Coils of enamelled wire must not touch the steel of a small motor's stator. One of these parts goes on each end, 4,000 a year in all.
- The stack is 17.5 mm high. Ten poles have parallel necks 2.8 mm wide; the slots between them reach from radius 14.2 to 18.7. The pole tips inside must stay bare.
- Each coil has 45 turns of 0.22 mm wire, wound straight onto the part. It builds up 1.9 mm over the end and must not slip inward toward the rotor.
- A flat ring of Ø37.7, up to 1 mm thick, lies 4 mm above the stack. It has four Ø3 notches, centred on radius 19.1 at 72, 144, 216 and 288°.
- The casting round it leaves a room of Ø38, 5.5 mm deep.
- The winding may reach 90 °C or a little more.

One moulding lines all ten slots at once. PA6-GF30 bears the heat and is stiff enough for thin walls under winding tension.

Each liner hangs 8.5 mm into its slot, so the two parts meet with 0.5 mm to spare in the middle of the stack. Its wall goes from 1.03 mm at the root to 0.85 at the tip. That taper is the 0.6° of draft on each side, which lets it leave the mould and slide into the steel.

On the 0.85 mm end plate stand ten cheeks, which reach 3.2 mm above the stack. The coil's top lies at 2.75, so they keep it off the rotor. An outer rim carries the ring at 4 mm, above the wire. Four lugs on the rim, 1.6 wide and 1 high, enter the notches and stop the ring from turning.

The model, in build123d:

```python
"""Slot insulator. An end plate with rim and cheeks on z = 0, and a liner that hangs into each slot."""

import math
from build123d import *

pin_draft = 1
poles = 10
pole_pitch = 360 / poles
neck, shoe_r, yoke_r = 2.8, 14.2, 18.7
liner, liner_play, liner_depth, liner_lip, liner_draft = 0.85, 0.03, 8.5, 3.5, 0.6
insulator_d, rim_height, rim_wall, cheek_height = 37.7, 4, 0.95, 3.2
lug_width, lug_angles = 1.6, (72, 144, 216, 288)
board_thickness = 1


def slope(degrees):
    return math.tan(math.radians(degrees))


def turned(profile):
    """A body of revolution about z, from (diameter, z) corners."""
    with BuildPart() as body:
        with BuildSketch(Plane.XZ):
            Polygon(*[(d / 2, z) for d, z in profile], align=None)
        revolve(axis=Axis.Z)
    return body.part


def in_slot(along, across, side):
    """A point given along and across the pole on one side (1 or -1) of the slot that lies on +x."""
    a = math.radians(pole_pitch / 2)
    return along * math.cos(a) + across * math.sin(a), side * (along * math.sin(a) - across * math.cos(a))


def slot_wall(inset, lip):
    """The corners of a slot's wall, set in by inset, from the lip of one pole shoe round to the other."""
    side = [(shoe_r + inset, lip), (shoe_r + inset, neck / 2 + inset), (math.sqrt((yoke_r - inset) ** 2 - (neck / 2 + inset) ** 2), neck / 2 + inset)]
    return [in_slot(*p, -1) for p in side] + [(yoke_r - inset, 0)] + [in_slot(*p, 1) for p in reversed(side)]


def slot_face(inset):
    with BuildSketch() as face:
        with BuildLine():
            corners = slot_wall(inset, liner_lip)
            Polyline(*corners[:3])
            ThreePointArc(*corners[2:5])
            Polyline(*corners[4:], corners[0])
        make_face()
    return face.sketch


lean = liner_depth * slope(liner_draft)
inside = liner_play + liner + 2 * lean

def section(z, outer, inner, lip):
    with BuildSketch(Plane.XY.offset(z)) as face:
        with BuildLine():
            walls = slot_wall(outer, lip), slot_wall(inner, lip)
            for corners in walls:
                Polyline(*corners[:3])
                ThreePointArc(*corners[2:5])
                Polyline(*corners[4:])
            Line(walls[0][0], walls[1][0])
            Line(walls[0][-1], walls[1][-1])
        make_face()
    return face.sketch

with BuildPart() as sleeve:
    loft([section(0, liner_play, inside, liner_lip), section(-liner_depth, liner_play + lean, inside - lean, liner_lip - lean)], ruled=True)
with BuildPart() as cheek:
    with BuildSketch(Plane.XY.offset(liner)):
        with Locations((shoe_r + (liner_play + inside) / 2, 0)):
            Rectangle(inside - liner_play, 2 * liner_lip)
    extrude(amount=cheek_height - liner, taper=pin_draft)
with BuildPart() as insulator:
    with BuildSketch():
        Circle(insulator_d / 2)
        RegularPolygon(shoe_r + liner_play, poles, major_radius=False, mode=Mode.SUBTRACT)
        with PolarLocations(0, poles):
            add(slot_face(inside), mode=Mode.SUBTRACT)
            Polygon(*[in_slot(r, liner_lip, s) for r, s in ((shoe_r, -1), (shoe_r + inside, -1), (shoe_r + inside, 1), (shoe_r, 1))], align=None, mode=Mode.SUBTRACT)
    extrude(amount=liner)
    rim_bore, narrowing = insulator_d - 2 * rim_wall, 2 * (rim_height - liner) * slope(pin_draft)
    add(turned([(rim_bore, liner), (insulator_d, liner), (insulator_d - narrowing, rim_height), (rim_bore + narrowing, rim_height)]))
    with BuildSketch(Plane.XY.offset(rim_height)):
        with Locations(*[Rot(0, 0, a) * Pos(insulator_d / 2 - rim_wall / 2, 0) for a in lug_angles]):
            Rectangle(rim_wall, lug_width)
        Circle(insulator_d / 2 - narrowing / 2, mode=Mode.INTERSECT)
        Circle(rim_bore / 2 + narrowing / 2, mode=Mode.SUBTRACT)
    extrude(amount=board_thickness)
    with PolarLocations(0, poles):
        add(sleeve.part)
    with PolarLocations(0, poles, pole_pitch / 2):
        add(cheek.part)

result = insulator.part
```
